- Body of a gate actuator: ties screw bearing to gate post, holds gearbox and electrics. 20,000 a year.
- Datum: post pivot x = 0; rod axis y = z = 0; mm.
- Post: 8 mm tongue, upright M10 bolt, two 12 mm bushes.
- Bearing carrier: 43 mm cup through the front wall, flange seat x = 156; 3 mm pull key from x = 148.7.
- Tube from x = 160: 50 mm round, 35 mm box up to z = 52; M5 side screws x = 167, z = 28.
- Passing the front wall: screw heads (±13.2, 22.4), sensor plugs (±13.2, 36).
- Gearbox: belly radius 29; feet (107, ±33), (53, -13.5), z = 13.
- Release: 4 mm fork foot x = 128, z = -25; 5 mm handle legs y = ±23, z = 51.
- Board: (144.3, ±29.6), z = 28.5, on two nylon keeper washers 12 x 6.4 x 1.6 that hold the pull key down.
- Cover: skirt 113.9 x 100.4 inside at z = 56; screws x = 50.5 and 148, y = ±41.5.
- Rear M12 gland: (9, -19).
- 2,000 N both ways; rain, -30 to +70 °C.

So many seats in one body, 20,000 times a year, call for a moulding. PA6-GF30 carries the thrust and needs no paint.

The lug is a ribbed fork with a gap of 8.6 mm at its root. Its plates see 1,000 N / (24 × 3.6 mm) = 12 MPa each across the pivot hole. Both bush seats are reamed in line.

Walls are 3.5 mm, 3 mm in the sunken panels of the sides, and 4.2 mm at the rear, where the lug pulls. Above the rod axis the rear wall thins to 3 mm at the rim.

A moulded collar can't be a close fit over its draft. Eight ribs in it therefore overlap the tube by 0.04 mm and are crushed as it goes in. A saddle carries the bearing cup behind.

Pillars, cradles and fork ribs all rise from the floor, so they leave the mould upward. The cover's screws sit in wells open from below, and four 3 mm holes drain the floor. They miss the trough between the fork's two ribs: with these four alone, up to 2.9 mm of water would stay in it and could freeze under the fork's foot. The trough therefore has a 3 mm hole of its own on each side of its web, at (128, ±4).

The part in CadQuery (millimetres):

```python
"""Housing."""

import math
import cadquery as cq

DRAFT = 0.6  # degrees, on moulded walls
LEAD_IN = 0.5  # at the mouths of seats
CAST_DRAFT, CASE_DRAFT = 1.5, 1  # of the gearbox's die-cast rear foot, and of its front feet and belly
REAR, FRONT, HALF_WIDTH, SEAM_Z = 42.5, 156, 50, 56
BELLY_R, VEE, SIDE_DRAFT, CORNER_R = 34, 35, 1.5, 6
CHIN_L, CHIN_RISE = 10, 4.5  # the belly rises toward the collar
WALL, REAR_WALL = 3.5, 4.2
COLLAR_END, COLLAR_WALL, SLIP = 176, 3.6, 0.15
BOLT_X = 167
BOLT_Z = 28
BOLT_HOLE = 5.5
BOLT_SEAT_D, BOLT_SEAT_Y = 11.5, 20.5  # flat seats, 0.8 mm deep, for the heads of the tube's side screws
CRUSH_R, CRUSH, CRUSH_END = 1.5, 0.04, 174  # ribs in the collar that the tube is pressed between
SIDE_PANEL_X, SIDE_PANEL_DEPTH = (57, 141.5), 0.5  # each side is sunk between its corners
LUG_R, LUG_HALF, LUG_T, LUG_BOSS_D, LUG_TOP, LUG_RIM = 18, 40.5, 4, 20, 11, 15
LUG_GAP, LUG_HOLE = 8.6, 11.9  # for the post bracket's 30 x 8 tongue, and the bushes of its M10 pivot bolt
RIB, GUSSET_Y, GUSSET_L = 2.6, 27, 20
GUSSET_TOP, GUSSET_BOTTOM = 30, -19
PANEL_HALF = 41.2  # the rear wall leans in over the lug
COVER_SCREWS = [(x, y) for x in (50.5, 148) for y in (-41.5, 41.5)]
TUNNEL_D, TUNNEL_WALL, TUNNEL_FLOOR = 8, 1.8, 3.5  # the cover screws are reached from below
PILOT, CLEAR = 3.2, 4.3  # holes for 3.9 mm thread-forming screws
GLAND_AT = (9, -19)
GLAND_HOLE = 12.2
DRAINS_X, DRAIN_D = (55, 80, 110, 139), 3  # one in each bay of the floor
TROUGH_DRAIN_Y = 4  # two more between the fork's ribs, one on each side of their web
LEAD_Y = 13.9
LEAD_WINDOW, WINDOW_Y, WINDOW_Z = 8.4, 13.2, 36  # each sensor lead's plug passes the front wall here
LEAD_GROOVE = (3, 1.3)  # each lead rises in a groove, clear of the pull key as that is put in
SKIRT_HALF = 53
SKIRT_Z = 49
TUBE_R, TUBE_W, TUBE_TOP, TUBE_CORNER, TUBE_BLEND = 25, 35, 52, 3.5, 7
TIE_Y, TIE_Z, TIE_POCKET = 13.2, 22.4, 8.6  # pockets for the heads of the two screws that draw the tube's faced end onto the bearing carrier
CUP_D = 43
SADDLE_X = 145.5
SADDLE_TOP = -9
KEEPER_BORE = 6.4
KEEPER_T = 1.6
CASE_X = 63.5
CASE_GEAR_R = 29
FOOT_X = 107
FOOT_Y = 33
FOOT_Z = 13
FOOT_W = 11
HEEL_X = 53
HEEL_Y = -13.5
LEDGE_Z = -1
CRADLES_X = (68, 93)  # two cradles centre the case's round belly on the screw's axis
HANDLE_Y = 23
HANDLE_Z = 51
HANDLE_HOLE = 5.4
FORK_X = 126
FORK_T = 4
FORK_FOOT = 10
ROCKER_Z, ROCKER_H, ROCKER_PLAY = -25, 2.5, 0.6
BOARD_X = 144.5
BOARD_Z = 28.5
BOARD_HOLES = [(-0.2, -29.6), (-0.2, 29.6)]
BOARD_PILOT = 2.4
ROCKER_X = FORK_X + FORK_T / 2


def tan(degrees):
    return math.tan(math.radians(degrees))


def polar(r, degrees):
    return r * math.cos(math.radians(degrees)), r * math.sin(math.radians(degrees))


def level(z):
    """A horizontal workplane at that height."""
    return cq.Workplane("XY", origin=(0, 0, z))


def turned(*points):
    """A solid of revolution about z through (diameter, z) points."""
    return cq.Workplane("XZ").polyline([(d / 2, z) for d, z in points]).close().revolve(360, (0, 0, 0), (0, 1, 0))


def drafted(d, z0, z1, draft=DRAFT):
    """A round pin or boss, d across at z0, that narrows toward z1."""
    return turned((0, z0), (d, z0), (d - 2 * abs(z1 - z0) * tan(draft), z1), (0, z1))


def ahead(piece, x, y=0, z=0):
    """A round piece, laid so that its z points along the rod."""
    return piece.rotate((0, 0, 0), (0, 1, 0), 90).translate((x, y, z))


def frustum(*sections):
    """A ruled loft through (x0, x1, y0, y1, z) rectangles."""
    wires = [
        cq.Wire.makePolygon([(x0, y0, z), (x1, y0, z), (x1, y1, z), (x0, y1, z)], close=True)
        for x0, x1, y0, y1, z in sections
    ]
    return cq.Workplane(obj=cq.Solid.makeLoft(wires, True))


def slot(plane, center, point, width):
    """A slot about its centre, with the middle of one round end at the point."""
    dx, dy = point[0] - center[0], point[1] - center[1]
    length = 2 * math.hypot(dx, dy) + width
    return plane.pushPoints([center]).slot2D(length, width, math.degrees(math.atan2(dy, dx)))


def keyhole(x, grow, ease=0):
    """The outer tube's outline at x, grown all round; ease (degrees) lengthens the flat at -y into its arcs."""
    r, corner, blend = TUBE_R + grow, TUBE_CORNER + grow, TUBE_BLEND - grow
    half, top = TUBE_W / 2 + grow, TUBE_TOP + grow
    corner_y, corner_z = TUBE_W / 2 - TUBE_CORNER, TUBE_TOP - TUBE_CORNER
    blend_y = TUBE_W / 2 + TUBE_BLEND
    blend_z = math.sqrt((TUBE_R + TUBE_BLEND) ** 2 - blend_y**2)
    turn = math.degrees(math.atan2(blend_z, blend_y))

    def on(y, z, radius, degrees):
        dy, dz = polar(radius, degrees)
        return y + dy, z + dz

    return (
        cq.Workplane("YZ", origin=(x, 0, 0))
        .moveTo(*polar(r, turn))
        .threePointArc(on(blend_y, blend_z, blend, 180 + turn / 2), (half, blend_z))
        .lineTo(half, corner_z)
        .threePointArc(on(corner_y, corner_z, corner, 45), (corner_y, top))
        .lineTo(-corner_y, top)
        .threePointArc(on(-corner_y, corner_z, corner, 135), on(-corner_y, corner_z, corner, 180 - ease))
        .lineTo(*on(-blend_y, blend_z, blend, -ease))
        .threePointArc(on(-blend_y, blend_z, blend, -turn / 2), polar(r, 180 - turn))
        .threePointArc((0, -r), polar(r, turn))
        .close()
        .val()
    )


def keyhole_prism(x, grow, length, taper, ease=0):
    """The grown outline at x, drawn out along the rod and narrowing."""
    end = keyhole(x + length, grow - abs(length) * tan(taper), ease)
    return cq.Workplane(obj=cq.Solid.makeLoft([keyhole(x, grow), end]))


def belt(plane, circles):
    """The outline of a band drawn anticlockwise round (x, y, radius) circles."""
    pairs = list(zip(circles, circles[1:] + circles[:1]))
    normals = [math.degrees(math.atan2(b[1] - a[1], b[0] - a[0]) - math.acos((a[2] - b[2]) / math.dist(a[:2], b[:2]))) for a, b in pairs]

    def on(circle, degrees):
        dx, dy = polar(circle[2], degrees)
        return circle[0] + dx, circle[1] + dy

    outline = plane.moveTo(*on(circles[0], normals[-1]))
    for k, (a, b) in enumerate(pairs):
        turn = (normals[k] - normals[k - 1]) % 360
        outline = outline.threePointArc(on(a, normals[k - 1] + turn / 2), on(a, normals[k])).lineTo(*on(b, normals[k]))
    return outline.close()


def tub(wall=0, rear_wall=0, top=SEAM_Z):
    """The housing's body, or with a wall the room inside it."""
    low, belly = -BELLY_R - 6, BELLY_R - wall
    keel = -belly / math.cos(math.radians(VEE))
    lean = [(z, (SEAM_Z - z) * tan(DRAFT)) for z in (low, top)]
    side = [(HALF_WIDTH - wall - (SEAM_Z - z) * tan(SIDE_DRAFT), z) for z in (low, top)]
    across = cq.Workplane("YZ").polyline(side + [(-y, z) for y, z in side[::-1]]).close().extrude(COLLAR_END)
    y, z = polar(belly, VEE - 90)
    vee = (
        cq.Workplane("YZ")
        .moveTo(-y, z)
        .threePointArc((0, -belly), (y, z))
        .lineTo(200, keel + 200 * tan(VEE))
        .lineTo(-200, keel + 200 * tan(VEE))
        .close()
        .extrude(COLLAR_END)
    )
    chin_x, chin_z = FRONT - CHIN_L, wall * 1.1 - BELLY_R
    chin = (
        cq.Workplane("XZ")
        .polyline([
            (chin_x - 2 * CHIN_L, chin_z - 2 * CHIN_RISE),
            (chin_x + 3 * CHIN_L, chin_z - 2 * CHIN_RISE),
            (chin_x + 3 * CHIN_L, chin_z + 3 * CHIN_RISE),
        ])
        .close()
        .extrude(SKIRT_HALF, both=True)
    )
    return (
        cq.Workplane("XZ")
        .polyline([(FRONT - wall - d, z) for z, d in lean] + [(REAR + rear_wall + d, z) for z, d in lean[::-1]])
        .close()
        .extrude(SKIRT_HALF, both=True)
        .intersect(across)
        .edges()
        .filter(lambda e: abs(e.tangentAt(0).z) > 0.9)
        .fillet(CORNER_R - wall)
        .intersect(vee)
        .cut(chin)
    )


def rear_panel(top=SEAM_Z + 1):
    """The room over the lug, which the upper half of the mould fills."""
    back = SEAM_Z * tan(DRAFT) - 2 * LUG_R
    sections = []
    for z in (0, top):
        half = PANEL_HALF + z * tan(2)
        sections.append((back, REAR + (SEAM_Z + z) * tan(DRAFT), -half, half, z))
    return frustum(*sections)


def lug_slot(back=2 * LUG_R, half=HALF_WIDTH):
    flare = (REAR + back) * tan(0.5)
    return (
        cq.Workplane("XZ")
        .polyline([(-back, -LUG_GAP / 2 - flare), (REAR - 0.5, -LUG_GAP / 2), (REAR - 0.5, LUG_GAP / 2), (-back, LUG_GAP / 2 + flare)])
        .close()
        .extrude(half, both=True)
    )


def lug_half(gusset):
    """The upper half of the fork, with gussets up to that height."""
    face, root, height = LUG_GAP / 2 + LUG_T, REAR + 2.5, LUG_TOP - 0.4
    fork = belt(level(0), [(0, 0, LUG_R), (root, 2 - LUG_HALF, 2), (root, LUG_HALF - 2, 2)]).extrude(face, taper=2)
    fork = fork.union(drafted(LUG_BOSS_D, 0, LUG_TOP, 2))

    def rim(z, inset):
        reach, half = root - 2 + 2 * inset, LUG_HALF - 5.5 + inset
        return belt(level(z), [(0, 0, LUG_RIM - inset), (reach, -half, 3.5 - inset), (reach, half, 3.5 - inset)])

    # a rim that wraps the boss, and a rib down the middle
    fork = fork.union(rim(0, 0).extrude(height, taper=1).cut(rim(height, RIB + 0.2).extrude(-height, taper=1)))
    fork = fork.union(slot(level(0), (root / 2, 0), (root, 0), RIB + 0.4).extrude(height, taper=1))
    for y in (-GUSSET_Y, GUSSET_Y):
        fork = fork.union(frustum(*[
            (root - length, root, y - t / 2, y + t / 2, z)
            for z, length, t in ((face - 1, GUSSET_L, RIB + 0.4), (gusset, 2, RIB - 0.4))
        ]))
    return fork


def lug():
    """The ribbed fork for the post pivot."""
    return lug_half(GUSSET_TOP).union(lug_half(-GUSSET_BOTTOM).mirror("XY")).cut(lug_slot())


def tunnels():
    """The four wells under the cover screws, and the hollows of the pillars."""
    low, floor = -BELLY_R, SEAM_Z - TUNNEL_FLOOR
    wells = slot(level(low), (HEEL_X - 2, HEEL_Y), (HEEL_X, HEEL_Y), 5).extrude(LEDGE_Z - 2.5 - low, taper=DRAFT)
    for x, y in COVER_SCREWS:
        wells = wells.union(drafted(TUNNEL_D + 2 * (floor - low) * tan(DRAFT), low, floor).translate((x, y, 0)))
        wells = wells.union(level(0).pushPoints([(x, y)]).circle(CLEAR / 2).extrude(SEAM_Z))
    for x, y in BOARD_HOLES:
        wells = wells.union(drafted(4.2, low, BOARD_Z - 17).translate((BOARD_X + x, y, 0)))
    return wells


def side_panels():
    """The shallow recess in each side, open toward the belly."""
    (rear, front), low, top = SIDE_PANEL_X, -BELLY_R, SKIRT_Z + 2
    sections = []
    for z in (low, top):
        face = HALF_WIDTH - SIDE_PANEL_DEPTH - (SEAM_Z - z) * tan(SIDE_DRAFT)
        spread = (top - z) * tan(DRAFT)
        sections.append((rear - spread, front + spread, face, face + 2, z))
    panel = frustum(*sections)
    return panel.union(panel.mirror("XZ"))


def crush_ribs():
    """Eight ribs along the collar's bore, each with a lead-in."""
    out, length = CRUSH_R - CRUSH, CRUSH_END - FRONT
    right = [(TUBE_W / 4, TUBE_TOP + out), (TUBE_W / 2 + out, TUBE_TOP - 9), polar(TUBE_R + out, 0), polar(TUBE_R + out, -60)]
    rib = turned((0, -0.5), (2 * CRUSH_R, -0.5), (2 * CRUSH_R, length - 1), (CRUSH_R, length + 1), (0, length + 1))
    ribs = cq.Workplane()
    for y, z in right:
        for side in (-1, 1):
            ribs = ribs.add(ahead(rib, FRONT, side * y, z))
    return ribs.combine()


def front_openings():
    """What passes the housing's front wall: the bearing cup, the heads of the tube's screws and the reed leads."""
    openings = ahead(drafted(CUP_D + 0.7, 1, -WALL - 1.5, 1), FRONT)
    for side in (-1, 1):
        for d, y, z in ((TIE_POCKET, TIE_Y, TIE_Z), (LEAD_WINDOW, WINDOW_Y, WINDOW_Z)):
            openings = openings.union(ahead(drafted(d, 1, -WALL - 1.5, 1), FRONT, side * y, z))
        # opens each screw's pocket toward the cup
        plane = cq.Workplane("YZ", origin=(FRONT + 1, 0, 0))
        openings = openings.union(
            slot(plane, (side * 0.85 * TIE_Y, 0.85 * TIE_Z), (side * TIE_Y, TIE_Z), TIE_POCKET - 0.4).extrude(-(WALL + 2.5), taper=1)
        )
    return openings


def lead_grooves():
    """Up the inside of the front wall, from each lead's window to the rim."""
    width, depth = LEAD_GROOVE
    return (
        level(SEAM_Z + 1)
        .pushPoints([(FRONT - WALL, y) for y in (-LEAD_Y, LEAD_Y)])
        .rect(2 * depth - 1.2, width - 1.2)
        .offset2D(0.6)
        .extrude(-(SEAM_Z + 1 - WINDOW_Z), taper=DRAFT)
    )


def housing_inside():
    """Bosses, pillars and ribs that stand in the housing."""
    low, middle = -BELLY_R, (REAR + FRONT) / 2

    def wide(d, top):
        return d + 2 * (top - low) * tan(DRAFT)

    r = wide(TUNNEL_D + 2 * TUNNEL_WALL, SEAM_Z) / 2
    inside = (
        level(low)
        .pushPoints([(x + math.copysign(4, x - middle), y + math.copysign(4, y)) for x, y in COVER_SCREWS])
        .rect(8, 8)
        .offset2D(r)
        .extrude(SEAM_Z - low, taper=DRAFT)
    )

    for y in (-FOOT_Y, FOOT_Y):
        inside = inside.union(drafted(wide(8.6, FOOT_Z), low, FOOT_Z + 0.5).translate((FOOT_X, y, 0)))
        inside = inside.cut(drafted(PILOT + 0.15, FOOT_Z + 0.5, FOOT_Z - 28, 0.5).translate((FOOT_X, y, 0)))
    # the pillars' tops follow the draft of the gear case's feet
    inside = inside.cut(
        cq.Workplane("XY")
        .box(FOOT_W, 2 * HALF_WIDTH - 22, 2, centered=(True, True, False))
        .rotate((0, 0, 0), (0, 1, 0), -CASE_DRAFT)
        .translate((FOOT_X, 0, FOOT_Z))
    )

    # the third pillar stands on a hollow ledge of the rear wall, and a web ties it to that wall
    inside = inside.union(drafted(wide(8.2, FOOT_Z), low, FOOT_Z + 0.5).translate((HEEL_X, HEEL_Y, 0)))
    for width, top in ((9, LEDGE_Z), (2.2, FOOT_Z - 1)):
        inside = inside.union(slot(level(low), (REAR, HEEL_Y), (HEEL_X, HEEL_Y), wide(width, top)).extrude(top - low, taper=DRAFT))
    inside = inside.cut(
        cq.Workplane("XY")
        .box(FOOT_W, FOOT_W, 2, centered=(True, True, False))
        .rotate((0, 0, 0), (0, 1, 0), CAST_DRAFT)
        .translate((HEEL_X, HEEL_Y, FOOT_Z))
    )
    inside = inside.cut(drafted(PILOT + 0.15, FOOT_Z + 0.5, LEDGE_Z, 0.5).translate((HEEL_X, HEEL_Y, 0)))

    top = BOARD_Z - KEEPER_T
    for dx, y in BOARD_HOLES:
        x = BOARD_X + dx
        inside = inside.union(drafted(wide(7.4, top), low, top).translate((x, y, 0)))
        inside = inside.union(drafted(KEEPER_BORE - 0.2, top, BOARD_Z - 0.1).translate((x, y, 0)))  # centres the keeper washer
        # ties the pillar to the corner boss
        inside = inside.union(
            slot(level(low), (x + 0.8, y * 1.15), (x + 1.3, y * 1.22), wide(2, BOARD_Z)).extrude(top - low - 1, taper=DRAFT)
        )
        inside = inside.cut(drafted(BOARD_PILOT + 0.1, BOARD_Z, BOARD_Z - 14, 0.5).translate((x, y, 0)))

    top = -18
    for x in CRADLES_X:
        inside = inside.union(level(low).center(x, 0).rect(wide(RIB, top), 2 * HALF_WIDTH).extrude(top - low, taper=DRAFT))
        inside = inside.cut(
            cq.Workplane("YZ", origin=(x, 0, 0))
            .circle(CASE_GEAR_R - (x - CASE_X - RIB / 2) * tan(CASE_DRAFT))
            .extrude(RIB, both=True)
        )

    # the saddle under the bearing cup, in two halves so that water drains between them
    saddle = (
        level(low)
        .pushPoints([(SADDLE_X, -CUP_D / 2 + 5), (SADDLE_X, CUP_D / 2 - 5)])
        .rect(wide(RIB, SADDLE_TOP), CUP_D / 2)
        .extrude(SADDLE_TOP - low, taper=DRAFT)
    )
    cup = turned((0, -RIB), (CUP_D + 0.14, -RIB), (CUP_D + 0.14, 0.6), (CUP_D + 2, RIB), (0, RIB))
    inside = inside.union(saddle.cut(ahead(cup, SADDLE_X)))

    # the fork's foot rocks between two ribs, astride the web that ties them
    top, apart = ROCKER_Z + ROCKER_H, FORK_T + 2 * ROCKER_PLAY + RIB
    inside = inside.union(
        level(low)
        .pushPoints([(ROCKER_X - apart / 2, 0), (ROCKER_X + apart / 2, 0)])
        .rect(wide(RIB, top) - 2, 2 * FORK_FOOT + 4)
        .offset2D(1)
        .extrude(top - low, taper=DRAFT)
    )
    # lead-in for the foot
    half = (FORK_T + 2 * ROCKER_PLAY + 3.6) / 2
    inside = inside.cut(
        cq.Workplane("XZ")
        .polyline([
            (ROCKER_X - half + 2, top - 1),
            (ROCKER_X + half - 2, top - 1),
            (ROCKER_X + half, top + 1),
            (ROCKER_X - half, top + 1),
        ])
        .close()
        .extrude(2 * FORK_FOOT, both=True)
    )
    inside = inside.union(
        level(low).center(ROCKER_X, 0).rect(apart, wide(FORK_T - 0.4, ROCKER_Z)).extrude(ROCKER_Z - low, taper=DRAFT)
    )
    return inside.intersect(tub(WALL / 2, REAR_WALL / 2))


def housing_moulding():
    grow, length = SLIP + COLLAR_WALL, COLLAR_END - FRONT
    body = (
        tub()
        .cut(rear_panel())
        .cut(side_panels())
        .union(lug())
        .union(keyhole_prism(FRONT - 2, grow + 0.15, length + 2, DRAFT))
        .faces(">X")
        .edges()
        .chamfer(0.8)
        .cut(keyhole_prism(COLLAR_END, SLIP + length * tan(0.5), -length, 0.5, ease=0.02))
    )
    mouth = body.faces(">X").val().innerWires()[0]
    body = (
        body.newObject(mouth.Edges())
        .chamfer(0.6)
        .union(crush_ribs())
        .cut(tub(WALL, REAR_WALL, SEAM_Z + 1))
        .cut(lead_grooves())
        .union(housing_inside())
        .cut(tunnels())
        .cut(front_openings())
    )
    for side in (-1, 1):
        body = body.cut(drafted(LUG_HOLE + 2 * LEAD_IN, side * LUG_TOP, side * (LUG_TOP - 1), 45))
    rear = cq.Workplane("YZ", origin=(REAR - 1, 0, 0))
    body = body.cut(rear.pushPoints([GLAND_AT]).circle(GLAND_HOLE / 2).extrude(REAR_WALL + 3))
    body = body.cut(handle_notches().translate((REAR - 1, 0, 0)))
    drains = [(x, 0) for x in DRAINS_X] + [(ROCKER_X, y) for y in (-TROUGH_DRAIN_Y, TROUGH_DRAIN_Y)]
    # long enough for the floor's rise beside the middle
    return body.cut(level(-BELLY_R).pushPoints(drains).circle(DRAIN_D / 2).extrude(WALL + 1.5, both=True))


def handle_notches():
    """Notches for the handle's legs, open upward."""
    left, right = [
        belt(cq.Workplane("YZ"), [(y, HANDLE_Z, HANDLE_HOLE / 2), (y, HANDLE_Z + 12, HANDLE_HOLE / 2 + 0.6)]).extrude(REAR_WALL + 3)
        for y in (-HANDLE_Y, HANDLE_Y)
    ]
    return left.union(right)


housing = housing_moulding()
housing = housing.cut(level(0).circle(LUG_HOLE / 2).extrude(LUG_TOP, both=True))  # reamed in line
housing = housing.cut(cq.Workplane("XZ", origin=(BOLT_X, 0, BOLT_Z)).circle(BOLT_HOLE / 2).extrude(HALF_WIDTH, both=True))
for side in (-1, 1):
    seat = cq.Workplane("XZ", origin=(BOLT_X, side * BOLT_SEAT_Y, BOLT_Z)).circle(BOLT_SEAT_D / 2).extrude(-side * COLLAR_WALL)
    housing = housing.cut(seat)

result = housing
```
